Cover for the electronics in the middle of a crop-spraying drone, seen by every customer and taken off for service.

Heights count from the plate it stands on, sizes from the plate's centre; y points to the nose.
- The plate is twelve-sided, 284 mm across flats.
- Six arms leave at 0, 60 ... 300 degrees, each 64 mm wide and 44 mm high.
- Two rails offer M3 threads at x = ±24, height 5; their outer faces are at y = ±138.9.
- An upper plate, 272 mm across flats, tops out at 47 mm.
- Inside stand a controller, 56 × 44 mm and 77 mm high, at the centre, and modules 63 mm high, reaching 126 mm out.
- A 22 mm square lamp sits on the tail face; its lead passes at x = 30, height 14.
- Sun, pesticide mist, hosing. 300 a year.

Sun and outdoor colour point to ASA, moulded with a 2 mm wall. A moulding also forms the six arm openings in the shot, which a thermoformed shell would need routed.

The plan follows the plate: twelve-sided, 283 mm across flats at the rim. The walls lean in by 3 degrees so that the shell leaves the mould, and the sides of the arm openings lean with them. Each opening has 0.5 mm of play at the top of the arm, and more toward the rim. Alone, that would keep out neither mist nor hose: the gap on each side of an arm widens to about 3 mm near the rim. The arms' designer is therefore asked for a strip of soft closed-cell foam on both sides of each arm, 6 mm thick, 10 mm wide and 44 mm high, which covers the gap and at least 3 mm of the wall beside it. It is glued to the arm and leans with the wall. Measured along the arm, its outer edge stands 141.5 mm from the centre at the foot and 139.2 mm at the top, so that the wall's inside squeezes it by 2 mm as the canopy comes down. Silicone fills the hollows between the strip and the arm's rounded edges. Some water still seeps in over the arms and under the rim, and the electronics' designer is asked for units that stand it, with every bare board lacquered.

A shallow dome of 370 mm radius clears the modules near the edge. Over it runs a raised spine to 110 mm, which stiffens the thin roof and leaves about 30 mm above the controller for its leads. The eaves are rounded to 4 mm.

Four 3.4 mm holes for the rail screws and one of 4 mm for the lamp's lead are drilled afterwards. They lie across the draw, and five drilled holes are cheaper than slides.

CAD program (FreeCAD, mm):

```python
"""Canopy. z = 0 is the arms' axis, 22 mm above the plate that it stands on."""

import math
import FreeCAD as App
import Part
from FreeCAD import Vector

ARM_ANGLES = [0, 60, 120, 180, 240, 300]
CLEAR = {3: 3.4, 4: 4.5, 5: 5.5}  # clearance holes
ROOT_W = 64
ROOT_H = 44
RAIL_W = 10
RAIL_SCREW_X = 24
CANOPY_A, CANOPY_T, CANOPY_DRAFT, CANOPY_CORNER, CANOPY_EAVE, CANOPY_VALLEY = 141.5, 2, 3, 8, 4, 3
DOME_TOP, DOME_R = 72, 370
SPINE, SPINE_R = [(30, 88), (58, 83), (73, 75), (96, 45)], 250  # half the raised spine's section, and its arch fore and aft
NOTCH_PLAY = 0.5
STATUS_HOLE = (30, -8, 4)
UP = Vector(0, 0, 1)
SLOPE = math.tan(math.radians(CANOPY_DRAFT))


def polar(r, angle, z=0):
    return Vector(r * math.cos(math.radians(angle)), r * math.sin(math.radians(angle)), z)


def hole(at, along, d, depth):
    return Part.makeCylinder(d / 2, depth, Vector(*at), Vector(*along))


FLOOR = -ROOT_H / 2


def canopy_plan(a, corner, z):
    """A dodecagon with rounded corners, a from the middle to its flats."""
    edges = []
    for angle in range(0, 360, 30):
        centre = polar((a - corner) / math.cos(math.radians(15)), angle + 15, z)
        following = polar((a - corner) / math.cos(math.radians(15)), angle + 45, z)
        out = polar(corner, angle + 30)
        edges.append(Part.makeCircle(corner, centre, UP, angle, angle + 30))
        edges.append(Part.makeLine(centre + out, following + out))
    return Part.Wire(edges)


def canopy_form(wall, skirt=0):
    """The canopy's outside, or with a wall its inside; skirt carries it on below the rim."""
    rim = -ROOT_H / 2 - skirt

    r, middle = DOME_R - wall, DOME_TOP - DOME_R
    top = Vector(0, 0, middle + r)
    halfway = Vector(0, 85, middle + math.sqrt(r**2 - 85**2))
    edge = Vector(0, 170, middle + math.sqrt(r**2 - 170**2))
    sides = Part.makePolygon([top, Vector(0, 0, -60), Vector(0, 170, -60), edge])
    profile = Part.Wire(sides.Edges + [Part.Arc(edge, halfway, top).toShape()])
    dome = Part.Face(profile).revolve(Vector(0, 0, 0), UP, 360)

    arch = Vector(0, 0, SPINE[0][1] - SPINE_R)
    half = [*SPINE, (SPINE[-1][0], -40)]
    points = [Vector(-x, 0, z) for x, z in half] + [Vector(x, 0, z) for x, z in half[::-1]]
    section = Part.Face(Part.makePolygon(points + points[:1]))
    if wall:
        section = section.makeOffset2D(-wall, join=2)
    spine = section.rotated(arch, Vector(1, 0, 0), -45).revolve(arch, Vector(1, 0, 0), 90)

    form = dome.fuse(spine)
    # the dome's own edges are circles, the valley's are not
    valley = [e for f in form.Faces if isinstance(f.Surface, Part.Sphere)
              for e in f.Edges if not isinstance(e.Curve, Part.Circle)]
    form = form.makeFillet(CANOPY_VALLEY + wall, valley)

    spread = skirt * SLOPE
    a, corner = CANOPY_A - wall + spread, CANOPY_CORNER - wall + spread
    height = 112  # ends above the spine, before the corners run out
    shrink = height * SLOPE
    walls = Part.makeLoft([canopy_plan(a, corner, rim), canopy_plan(a - shrink, corner - shrink, rim + height)], True, True)
    form = form.common(walls)

    def on_wall(p):
        return max(p.dot(polar(1, angle)) for angle in range(0, 360, 30)) > CANOPY_A - wall - (p.z - FLOOR) * SLOPE - 0.1

    eave = [e for e in form.Edges
            if min(v.Z for v in e.Vertexes) > 20 and on_wall(e.valueAt((e.FirstParameter + e.LastParameter) / 2))]
    return form.makeFillet(CANOPY_EAVE - wall, eave)


CANOPY_SCREW_Z = -ROOT_H / 2 + RAIL_W / 2
CANOPY_HOLES = ([hole((x, side * CANOPY_A, CANOPY_SCREW_Z), (0, -side, 0), CLEAR[3], 5) for side in (-1, 1) for x in (-RAIL_SCREW_X, RAIL_SCREW_X)]
                + [hole((STATUS_HOLE[0], -CANOPY_A, STATUS_HOLE[1]), (0, 1, 0), STATUS_HOLE[2], 5)])


def canopy_notches():
    """Six notches over the arms' roots; their sides lean as the wall does, and foam on the arms closes the gaps."""
    height = ROOT_H + 2 * NOTCH_PLAY
    top = ROOT_W / 2 + NOTCH_PLAY
    bottom = top + height * SLOPE
    x = CANOPY_A - 10
    points = [Vector(x, -bottom, -height / 2), Vector(x, bottom, -height / 2), Vector(x, top, height / 2), Vector(x, -top, height / 2)]
    notch = Part.Face(Part.makePolygon(points + points[:1])).extrude(Vector(20, 0, 0))
    return [notch.rotated(Vector(0, 0, 0), UP, angle) for angle in ARM_ANGLES]


canopy = canopy_form(0)
canopy = canopy.cut(canopy_form(CANOPY_T, 2))
canopy = canopy.cut(canopy_notches())
canopy = canopy.cut(CANOPY_HOLES)

result = canopy
Part.show(result)
```
